This housing covers a robot vacuum's right drive wheel and carries its swing arm; 500,000 a year. With x outboard from the robot's centre plane, y rearward from the axle and z up from the floor, the tyre (70 x 18 mm) is at x = 120, z = 35; the arm fills x = 88.3 to 147.2, turns on a 4 mm pin at y = -49, z = 32, drops 32°, and must be stopped both ways, at worst with the robot's 34 N on one wheel. A 7 mm spring at x = 138.5, z = 67 pulls the arm's peg at y = -60 toward y = 18 with 15 N; the deck at z = 27 has 2.35 mm holes at (122, -73), (154, 12) and (138, 44.5), the shell's roof is at z = 75.5, a lift switch with two holes 6.5 mm apart hangs at (127.9, -28.4) with its top at z = 70.4, and the motor's plug passes inboard at y = -38, z = 47.

One ABS moulding holds pivot, spring, stops and switch, so their positions do not depend on assembly. Walls and ceiling are 2 mm. The ceiling's inside is at 73 mm, 3 mm above the tyre, and its top leaves 0.5 mm under the roof.

The pin passes 4.1 mm holes in both side walls, which side cores form. Another core opens a 16 x 20 mm window for the plug.

The spring hooks on a 4.4 mm bar between two cheeks. An 8.4 mm slot in the ceiling lets it be hooked on last, from above. The bar sees about 4 MPa, low enough for a lasting load in ABS.

Two ribs from the ceiling end the arm's travel. The upper stop, 39 mm behind the pivot, takes (34 × 49 − 15 × 35)/39 = 29 N, about 4 MPa at its tip. Three feet, 2 mm thick, stand on the deck for screws, and two bosses carry the switch.

CAD program (CadQuery, mm):

```python
"""Right wheel housing. It is drawn as the left one, with x outboard, and then mirrored: in the result, outboard is -x."""

from math import acos, atan2, cos, degrees, dist, radians, sin, tan
import cadquery as cq

WALL = 2
DRAFT = 0.6
SMALL_PILOT = 1.8
CLEAR = 3.2
SMALL_BOSS = 5
DECK = 27
CASE_WALL = 1.65
SHIFT = 0.3
TYRE_D = 70
AXLE_Z = TYRE_D / 2
PIVOT = (-49, 32)
PIVOT_HOLE = 4.1
DROP = 32
SPRING_PEG = (-60, 67)
SPRING_POST_Y = 18
SPRING_X = 138.5
SPRING_PEG_D = 4.4
SPRING_SLOT = 8.4
FENDER = dict(inboard=88, step=109.5, outboard=147.5, front=-66.5, step_y=-26.3, rear=38, ceiling=73)
FENDER_SCREWS = [(122, -73), (154, 12), (138, 44.5)]
SWITCH, SWITCH_AT, SWITCH_HOLES = (12.8, 8, 5.8), (127.9, -34.4, 67.5), (6.5, 6)
WHEEL_WINDOW = (16, 20)
WHEEL_WINDOW_AT = (-38, 47)
WHEEL_STAGES, HEADING = [(0.5, 12, 50), (0.7, 12, 38), (0.7, 12, 46)], 163  # 50.6 : 1


def polar(r, angle, at=(0, 0)):
    return at[0] + r * cos(radians(angle)), at[1] + r * sin(radians(angle))


def swung(point, pivot, angle):
    return polar(dist(point, pivot), degrees(atan2(point[1] - pivot[1], point[0] - pivot[0])) + angle, pivot)


def hull(plane, a, b):
    """The outline of a belt round two circles (x, y, r), drawn on the workplane."""
    heading = degrees(atan2(b[1] - a[1], b[0] - a[0]))
    lean = degrees(acos((a[2] - b[2]) / dist(a[:2], b[:2])))
    return (
        plane.moveTo(*polar(a[2], heading + lean, a))
        .threePointArc(polar(a[2], heading + 180, a), polar(a[2], heading - lean, a))
        .lineTo(*polar(b[2], heading - lean, b))
        .threePointArc(polar(b[2], heading, b), polar(b[2], heading + lean, b))
        .close()
    )


def hanging(x0, x1, y0, y1, top, bottom):
    """A block that narrows downwards by the draft."""
    return (
        cq.Workplane("XY", origin=((x0 + x1) / 2, (y0 + y1) / 2, top))
        .workplane(invert=True)
        .rect(x1 - x0, y1 - y0)
        .extrude(top - bottom, taper=DRAFT)
    )


def shaft(k):
    """Shaft 0 is the motor's, shaft 3 the axle."""
    return polar(sum(module * (pinion + wheel) / 2 for module, pinion, wheel in WHEEL_STAGES[k:]), HEADING)


def gear_room(k, more=0):
    module, _, wheel = WHEEL_STAGES[k - 1]
    return (*shaft(k), module * (wheel / 2 + 1 - SHIFT) + 0.55 + more)


ARM_TOP = AXLE_Z + gear_room(3, CASE_WALL)[2]


def fender_plan(more=0):
    f = FENDER
    corners = [
        (f["inboard"] - more, f["front"] - more, 2 + more),
        (f["outboard"] + more, f["front"] - more, 4 + more),
        (f["outboard"] + more, f["rear"] + more, 2 + more),
        (f["step"] - more, f["rear"] + more, 2 + more),
        (f["step"] - more, f["step_y"] + more, 3 - more),
        (f["inboard"] - more, f["step_y"] + more, 2 + more),
    ]
    plan = cq.Sketch().polygon([(x, y) for x, y, _ in corners + corners[:1]])
    for x, y, r in corners:
        plan = plan.reset().vertices(cq.selectors.NearestToPointSelector((x, y, 0))).fillet(r)
    return plan.reset()


ceiling, outboard, inboard = FENDER["ceiling"], FENDER["outboard"], FENDER["inboard"]
roof = ceiling + WALL
down_y, down_z = swung(SPRING_PEG, PIVOT, -DROP)
up_y, stops_x, spring_z = -10, SPRING_X + SPRING_SLOT / 2 + 0.2, SPRING_PEG[1]
deck = cq.Workplane("XY", origin=(0, 0, DECK))

housing = deck.placeSketch(fender_plan(WALL)).extrude(roof - DECK, taper=DRAFT)
for (x, y), (dx, dy) in zip(FENDER_SCREWS, ((0, 6), (-6, 0), (0, -6))):
    ear = hull(cq.Workplane("XY", origin=(0, 0, DECK)), (x, y, 4), (x + dx, y + dy, 5.5)).extrude(WALL)
    housing = housing.union(ear)
housing = housing.cut(
    cq.Workplane("XY", origin=(0, 0, DECK)).placeSketch(fender_plan()).extrude(ceiling - DECK, taper=DRAFT)
)
housing = housing.cut(
    cq.Workplane("XY", origin=(0, 0, DECK)).pushPoints(FENDER_SCREWS).circle(CLEAR / 2).extrude(WALL)
)

# the spring's bar, between two cheeks
for s in (1, -1):
    x = SPRING_X + s * (SPRING_SLOT / 2 + 0.9)
    housing = housing.union(hanging(x - 1, x + 1, SPRING_POST_Y - 4, SPRING_POST_Y + 4, ceiling, spring_z - 3))
# through the slot the spring is hooked on, from above and last
flare = (roof - spring_z) * tan(radians(DRAFT))
housing = housing.cut(
    hanging(
        SPRING_X - SPRING_SLOT / 2 - flare,
        SPRING_X + SPRING_SLOT / 2 + flare,
        SPRING_PEG[0] - 4.5 - flare,
        SPRING_POST_Y + 8 + flare,
        roof,
        spring_z,
    )
)
housing = housing.union(
    cq.Workplane("YZ", origin=(SPRING_X - 5, SPRING_POST_Y, spring_z)).circle(SPRING_PEG_D / 2).extrude(10)
)

# stops for the dropped arm and for the loaded arm
ear_x, ear_z = polar(10, 120, shaft(0))
dropped = hull(
    cq.Workplane("YZ", origin=(140, 0, 0)),
    (down_y, down_z, 3.6),
    (*swung((ear_x, ear_z + AXLE_Z), PIVOT, -DROP), 7),
).extrude(10)
loaded = hull(
    cq.Workplane("YZ", origin=(140, 0, AXLE_Z)),
    gear_room(3, CASE_WALL - 0.15),
    gear_room(1, CASE_WALL - 0.15),
).extrude(10)
housing = housing.union(hanging(stops_x, outboard, down_y + 3.5, down_y + 7, ceiling, down_z - 3).cut(dropped))
housing = housing.union(hanging(stops_x, outboard, up_y - 1.4, up_y + 1.4, ceiling, ARM_TOP).cut(loaded))

# bosses for the lift switch; holes for the pivot pin and the plug
pitch, behind = SWITCH_HOLES
switch_screws = [(SWITCH_AT[0] + s * pitch / 2, SWITCH_AT[1] + behind) for s in (1, -1)]
switch_top = SWITCH_AT[2] + SWITCH[2] / 2
housing = housing.union(
    cq.Workplane("XY", origin=(0, 0, switch_top))
    .pushPoints(switch_screws)
    .circle(SMALL_BOSS / 2)
    .extrude(ceiling - switch_top)
)
housing = housing.cut(
    cq.Workplane("XY", origin=(0, 0, switch_top))
    .pushPoints(switch_screws)
    .circle(SMALL_PILOT / 2)
    .extrude(roof - switch_top, taper=DRAFT)
)
for x in (outboard - 0.8, inboard - 2.2):
    housing = housing.cut(cq.Workplane("YZ", origin=(x, *PIVOT)).circle(PIVOT_HOLE / 2).extrude(3))
housing = housing.cut(
    cq.Workplane("YZ", origin=(inboard - 2.2, *WHEEL_WINDOW_AT)).rect(*WHEEL_WINDOW).extrude(3).edges("|X").fillet(4)
)

result = housing.mirror("YZ")
```
